Service staff open a control cabinet while one circuit board inside still carries 220 V. Design the guard that keeps their fingers off it.

- The board is 110 x 80 mm. Its top lies 9.6 mm above an earthed metal plate.
- Four pillars rise 20 mm above the board at (±50, ±35) from its middle, each tapped M3.
- Terminal screws are turned from above, at (17, 34.3), (-49.3, -23.5), (49.3, 0.5) and (49.3, -21.5). Each place needs 15 x 4 mm for the screwdriver, its long side along the nearest board edge.
- At each place wires enter level from that edge, through 15 x 7 mm centred 5 mm above the board.
- The board should stay visible.
- Flame-retardant to V0; 60 a year.

Fingers must be stopped from above and from all four sides, while screws and wires stay within reach. A five-sided hood does both, if its skirts stand a fingertip's reach out from the board. It is cut from clear 2 mm V0 polycarbonate and hot-bent, which insulates, shows the board and needs no mould for 60 pieces.

The hood is 150 x 120 mm outside, so its skirts pass the board's edges with 18 mm to spare. They reach down 28.6 mm from the pillar tops and end 1 mm above the plate, too little for a finger. The skirts stop short of each other at the corners, so that the four bends don't collide.

Four slots of 16 x 5 mm lie over the terminal screws. Below them, four windows of 16 x 8 mm let the wires in at terminal height. Neither lets a 12 mm test finger through, but a fingertip tapers and enters: ISO 13857 reckons with 10 mm of reach through a slot 5 mm wide, and 20 mm through one of 8 mm. From above, that reach ends 12 mm over the board. At the windows it ends at the board's edge, 20 mm behind the skirt's face, and the terminal screws stand 5.7 mm deeper. Skirts only 3 mm clear of the board would leave those screws 10.7 mm behind the face, 9.3 mm too near, and the wires' 7 mm forbid a window narrow enough. Four 3.4 mm holes take M3 screws into the pillars.

The part in FreeCAD (millimetres):

```python
"""Board shield. A hood over the trigger board, which is live with the door open; wires enter by the windows, and a screwdriver by the slots.
Built about the board's middle, with z = 0 on the pillar tops, 20 above the board."""

from math import sqrt
import FreeCAD as App
import Part
from FreeCAD import Vector

STOUT = 2.0  # thickness of the metal plate; the standoffs start flush with its back
SIDES = (-1, 1)
CLEAR = {3: 3.4, 4: 4.5, 5: 5.5, 6: 6.6, 8: 9, 14: 14.5, 16: 17.5}  # clearance holes
BOARD_W = 110
BOARD_H = 80
BOARD_T = 1.6
STANDOFF = 10
BOARD_TOP, PILLAR_H, SHIELD_T = STANDOFF - STOUT + BOARD_T, 20, 2
SHIELD_LAP, SHIELD_SLOT, BLOCK_IN = 20, (16, 5), 5.7  # the lap is a fingertip's reach through a window; the terminal blocks' screws stand BLOCK_IN from the board's edges
SHIELD_SKIRT, SHIELD_WINDOW, SHIELD_WINDOW_UP = BOARD_TOP + PILLAR_H - 1, (16, 8), 5  # its skirts end 1 off the plate; the windows are measured from the board
BLOCK_SCREWS = [(17, BOARD_H / 2 - BLOCK_IN, 0), (BLOCK_IN - BOARD_W / 2, -23.5, 90), *[(BOARD_W / 2 - BLOCK_IN, y, 90) for y in (0.5, -21.5)]]  # x, y, turn
BOARD_HOLES = [(s * (BOARD_W / 2 - 5), t * (BOARD_H / 2 - 5)) for s in SIDES for t in SIDES]
UP = Vector(0, 0, 1)


def line(a, b):
    return Part.LineSegment(a, b).toShape()


def arc(a, b, c):
    return Part.Arc(a, b, c).toShape()


def channel(width, height, t, length):
    """A U that stands on its back, along y; its inside radius is t."""
    flat = width / 2 - 2 * t
    edges = []
    for s, depth in ((1, 0), (-1, t)):  # the outside from left to right, then the inside back
        x, r = s * (width / 2 - depth), 2 * t - depth
        k = r * sqrt(0.5)
        edges += [
            line(Vector(-x, 0, height), Vector(-x, 0, 2 * t)),
            arc(Vector(-x, 0, 2 * t), Vector(-s * (flat + k), 0, 2 * t - k), Vector(-s * flat, 0, depth)),
            line(Vector(-s * flat, 0, depth), Vector(s * flat, 0, depth)),
            arc(Vector(s * flat, 0, depth), Vector(s * (flat + k), 0, 2 * t - k), Vector(x, 0, 2 * t)),
            line(Vector(x, 0, 2 * t), Vector(x, 0, height)),
            line(Vector(x, 0, height), Vector(s * (width / 2 - t + depth), 0, height)),
        ]
    face = Part.Face(Part.Wire(edges))
    return face.translated(Vector(0, -length / 2, 0)).extrude(Vector(0, length, 0))


def folded_tray(width, height, depth, t):
    """A sheet with four folded edges; its face lies on z = 0."""
    across = channel(width, depth, t, height - 4 * t)
    along = channel(height, depth, t, width - 4 * t).rotated(Vector(), UP, 90)
    return across.fuse(along).removeSplitter().rotated(Vector(), Vector(1, 0, 0), 180)


def slot(length, width, z, h):
    """A bar with round ends, along x."""
    x, r = (length - width) / 2, width / 2
    outline = Part.Wire([
        line(Vector(-x, -r, z), Vector(x, -r, z)),
        arc(Vector(x, -r, z), Vector(x + r, 0, z), Vector(x, r, z)),
        line(Vector(x, r, z), Vector(-x, r, z)),
        arc(Vector(-x, r, z), Vector(-x - r, 0, z), Vector(-x, -r, z)),
    ])
    return Part.Face(outline).extrude(Vector(0, 0, h))


def window(width, height, r, z, reach):
    """A bar with rounded corners, reaching both ways along y; its middle is at z."""
    bar = Part.makeBox(width, 2 * reach, height, Vector(-width / 2, -reach, z - height / 2))
    return bar.makeFillet(r, [e for e in bar.Edges if abs(e.Length - 2 * reach) < 1e-6])


width, height = BOARD_W + 2 * SHIELD_LAP, BOARD_H + 2 * SHIELD_LAP
blocks = [App.Placement(Vector(x, y, 0), App.Rotation(UP, turn)) for x, y, turn in BLOCK_SCREWS]

shield = folded_tray(width, height, SHIELD_SKIRT + SHIELD_T, SHIELD_T).translated(Vector(0, 0, SHIELD_T))

screw_slot = slot(*SHIELD_SLOT, -SHIELD_T, 3 * SHIELD_T)
wire_window = window(*SHIELD_WINDOW, SHIELD_T, SHIELD_WINDOW_UP - PILLAR_H, BLOCK_IN + SHIELD_LAP + 1)  # 1 past the skirt
cuts = [tool.transformed(block.toMatrix()) for tool in (screw_slot, wire_window) for block in blocks]
cuts += [Part.makeCylinder(CLEAR[3] / 2, 3 * SHIELD_T, Vector(x, y, -SHIELD_T)) for x, y in BOARD_HOLES]
for tool in cuts:
    shield = shield.cut(tool)

result = shield
Part.show(result)
```
